Holds one end of a toothed belt inside a linear axis's carriage. Datum: the carriage's middle, z = 0 on the guide block's top. The block is centred at x = 100: steel 51 long and 63 wide, plastic end caps 44 wide out to 37.5 each way, M6 threads at x = 80 and 120, y = ±26.5. The rail is 20 wide, its top at z = −9.5. The AT10 belt, 32 wide and 2 thick over its 2.5 mm teeth, has its tooth roots at z = 5.6 and pulls outward with up to 5,270 N; eleven teeth must hold. A 4 mm clamp plate covers them. The carriage plate rests at z = 11.8 and must not load the belt. Its recess is 64.4 wide from x = 40 to 130.5, and 60 wide further in. Set screws push inward at y = ±25.5, z = 6.5. The part shifts up to 15 inward, toward its twin across the middle. 400 a year.

Belt and carriage plate need separate load paths. Four posts round the M6 screws reach z = 11.8 and carry the plate, metal on metal. Between them lies the belt's bed, 32.5 wide, with eleven grooves that have the belt's own 25° flanks; each takes 5,270 / 11 = 479 N.

Eleven teeth are longer than the block, so a neck 59 wide runs inward to x = 16. There a saddle reaches down astride the rail to z = −12 and stiffens it. After 15 mm of take-up the twins are still 2 mm apart.

Lips 2.5 deep hook over the ends of the block's steel, so block and anchor shift together. The body is 64 wide, all that the recess allows, which leaves 2.3 mm beside the 6.4 mm screw holes. That is thin and shares the set screws' push, but even 2,635 N on it alone would be only 97 MPa. I mill it from 6061-T6, from above and then from below.

The part in build123d (millimetres):

```python
"""Belt anchor. x from the carriage's middle, z = 0 on the block."""

import math
from build123d import *

STROKE = 600
WIDTH = 80
PULLEY_Z = 81
EDGE = 0.5  # broken edges and lead-ins
TAP_DRILL = {4: 3.3, 5: 4.2, 6: 5.0, 8: 6.8, 10: 8.5}
CARBIDE_POINT = 140
MOUTH = 0.2  # chamfer of a tapped or reamed hole
HEAD = 99
PLATE_T = 15
BUMPER_L = 15
CARRIAGE_L = 300
BEAM_L = STROKE + CARRIAGE_L + 2 * BUMPER_L
RAIL_SEAT_DEPTH = 0.5
RAIL_Z = WIDTH - RAIL_SEAT_DEPTH
BLOCK_X = 100
BLOCK_H = 30
BLOCK_STEEL_L = 51
BLOCK_ALONG, BLOCK_ACROSS = 40, 53
BLOCK_TOP = RAIL_Z + BLOCK_H
BLOCK_HOLES = [(x * BLOCK_ALONG / 2, y * BLOCK_ACROSS / 2) for x in (-1, 1) for y in (-1, 1)]
PRETENSION, BELT_STIFFNESS = 2800, 1.8e6  # N in each run; N for a strain of 1
BELT_PITCH = 10
BELT_BACK = 2
TOOTH_H, TOOTH_TIP, TOOTH_FLANK = 2.5, 5, 25  # AT10 tooth
TEETH = 22
PULLEY_D = 68.2
PULLEY_X = BEAM_L / 2 + PLATE_T + HEAD / 2
ANCHOR_FROM, ANCHOR_NECK_END, ANCHOR_STEP, ANCHOR_TO, ANCHOR_NECK_W, ANCHOR_CORNER = 16, 60, 70, 127.5, 59, 1.5
ANCHOR_W, ANCHOR_HOLE = 64, 6.4  # ISO 273 fine for M6; the wall of 2.3 beside each hole shares the tension screws' push
ANCHOR_T, POST_FROM, POST_Y = 11.8, 7, 20.4  # a post begins 7 from its screw
KEY_DROP, KEY_PLAY, KEY_WAY_W, CAP_WAY_CORNER = 2.5, 0.1, 44.4, 3.2  # lips round the block's body and beside its end caps
SADDLE_DROP, RAIL_WAY_W, RAIL_WAY_DEPTH = 12, 24, 8
BED_W, BED_TEETH, BED_ROOM, RUN_OUT_L, RUN_OUT_W = 32.5, 11, 0.3, 7.8, 3.2  # the belt lies between walls
BELT_SQUEEZE = 0.2  # the clamp plate presses the belt's back into the bed, then seats on the anchor
CLAMP_SCREW = 4
CLAMP_THREAD = 9
CLAMP_DRILLED = 11
CLAMP_HOLES = [(x, y) for x in (27, 53, 94, 106) for y in (-23.5, 23.5)]
POSTS = [(BLOCK_X - BLOCK_ALONG / 2 - POST_FROM, BLOCK_X - BLOCK_ALONG / 2 + POST_FROM), (BLOCK_X + BLOCK_ALONG / 2 - POST_FROM, ANCHOR_TO)]
LAND_Z = PULLEY_Z + PULLEY_D / 2 - BLOCK_TOP  # the crests of the bed, over the block
BED_Z = LAND_Z - TOOTH_H - BED_ROOM
CLAMP_Z = LAND_Z + BELT_BACK - BELT_SQUEEZE
BELT_PATH = 4 * PULLEY_X + TEETH * BELT_PITCH
BELT_TEETH = 230  # as cut from the roll
STRETCH = round(PRETENSION / BELT_STIFFNESS * BELT_TEETH * BELT_PITCH, 1)
FIRST_TOOTH = (BELT_PATH - (BELT_TEETH - 1) * BELT_PITCH - STRETCH) / 2
BED_GROOVES = [FIRST_TOOTH + k * BELT_PITCH for k in range(BED_TEETH)]
ABOVE = (Align.CENTER, Align.CENTER, Align.MIN)


def tan(degrees):
    return math.tan(math.radians(degrees))


def mirrored(half):
    """A whole outline from its right half."""
    return half + [(-u, v) for u, v in reversed(half)]


def half_section(points):
    """A closed outline of (radius, z) points, to be revolved about Z."""
    with BuildSketch(Plane.XZ) as section:
        with BuildLine():
            Polyline(*points, close=True)
        make_face()
    return section.sketch


def stepped_hole(d, depth, drill, drilled):
    """The room of a tapped or reamed hole: chamfered mouth at z = 0, finished size, then the drill and its point."""
    point = drill / 2 / tan(CARBIDE_POINT / 2)
    with BuildPart() as hole:
        revolve(half_section([(0, 0), (d / 2 + MOUTH, 0), (d / 2, -MOUTH), (d / 2, -depth), (drill / 2, -depth),
                              (drill / 2, -drilled), (0, -drilled - point)]), Axis.Z)
    return hole.part


def tapped_hole(size, depth, drilled):
    return stepped_hole(size, depth, TAP_DRILL[size], drilled)


def anchor_outline():
    return [(ANCHOR_FROM, ANCHOR_NECK_W / 2), (ANCHOR_NECK_END, ANCHOR_NECK_W / 2),
            (ANCHOR_STEP, ANCHOR_W / 2), (ANCHOR_TO - ANCHOR_CORNER, ANCHOR_W / 2), (ANCHOR_TO, ANCHOR_W / 2 - ANCHOR_CORNER)]


half = anchor_outline()
lip, run_out = BLOCK_STEEL_L / 2 + KEY_PLAY, (BED_W + RUN_OUT_W) / 2
crest = TOOTH_TIP / 2 + TOOTH_H * tan(TOOTH_FLANK)
groove = [(TOOTH_TIP / 2 - BED_ROOM * tan(TOOTH_FLANK), BED_Z), (crest, LAND_Z), (RUN_OUT_L / 2, LAND_Z), (RUN_OUT_L / 2, ANCHOR_T)]
with BuildPart() as anchor:
    with BuildSketch(Plane.XY.offset(-KEY_DROP)):
        Polygon(*[(x, -y) for x, y in half], *half[::-1], align=None)
    extrude(amount=KEY_DROP + ANCHOR_T)
    # Seat on the block, between lips
    with BuildSketch(Plane.XZ):
        with Locations((BLOCK_X, 0)):
            Polygon(*mirrored([(lip + EDGE, -KEY_DROP), (lip, EDGE - KEY_DROP), (lip, 0)]), align=None)
    extrude(amount=ANCHOR_W, both=True, mode=Mode.SUBTRACT)
    with BuildSketch():
        with Locations((BLOCK_X, 0)):
            RectangleRounded(2 * (BLOCK_X - ANCHOR_NECK_END), KEY_WAY_W, CAP_WAY_CORNER)
    extrude(amount=-KEY_DROP, mode=Mode.SUBTRACT)
    # Saddle astride the rail
    with Locations(((ANCHOR_FROM + ANCHOR_NECK_END) / 2, 0, -SADDLE_DROP)):
        Box(ANCHOR_NECK_END - ANCHOR_FROM, ANCHOR_NECK_W, SADDLE_DROP, align=ABOVE)
        Box(ANCHOR_NECK_END - ANCHOR_FROM, RAIL_WAY_W, RAIL_WAY_DEPTH, align=ABOVE, mode=Mode.SUBTRACT)
    # Seat of the clamp plate, which leaves the four posts
    with BuildSketch(Plane.XY.offset(CLAMP_Z)):
        Rectangle(2 * ANCHOR_TO, ANCHOR_W)
        for start, end in POSTS:
            with Locations(*[((start + end) / 2, side * (POST_Y + ANCHOR_W) / 2) for side in (-1, 1)]):
                Rectangle(end - start, ANCHOR_W - POST_Y, mode=Mode.SUBTRACT)
    extrude(amount=ANCHOR_T, mode=Mode.SUBTRACT)
    # Toothed bed; each groove runs out into the walls that guide the belt
    with Locations((0, 0, LAND_Z)):
        Box(2 * ANCHOR_TO, BED_W, ANCHOR_T, align=ABOVE, mode=Mode.SUBTRACT)
    with BuildSketch(Plane.XZ):
        with Locations(*[(x, 0) for x in BED_GROOVES]):
            Polygon(*mirrored(groove), align=None)
    extrude(amount=run_out, both=True, mode=Mode.SUBTRACT)
    with BuildSketch(Plane.XY.offset(BED_Z)):
        with Locations(*[(x, side * run_out) for x in BED_GROOVES for side in (-1, 1)]):
            SlotOverall(RUN_OUT_L, RUN_OUT_W)
    extrude(amount=ANCHOR_T, mode=Mode.SUBTRACT)
    with Locations(*[(BLOCK_X + x, y, ANCHOR_T) for x, y in BLOCK_HOLES]):
        Hole(ANCHOR_HOLE / 2, ANCHOR_T)
    with Locations(*[(x, y, CLAMP_Z) for x, y in CLAMP_HOLES]):
        add(tapped_hole(CLAMP_SCREW, CLAMP_THREAD, CLAMP_DRILLED), mode=Mode.SUBTRACT)

result = anchor.part
```
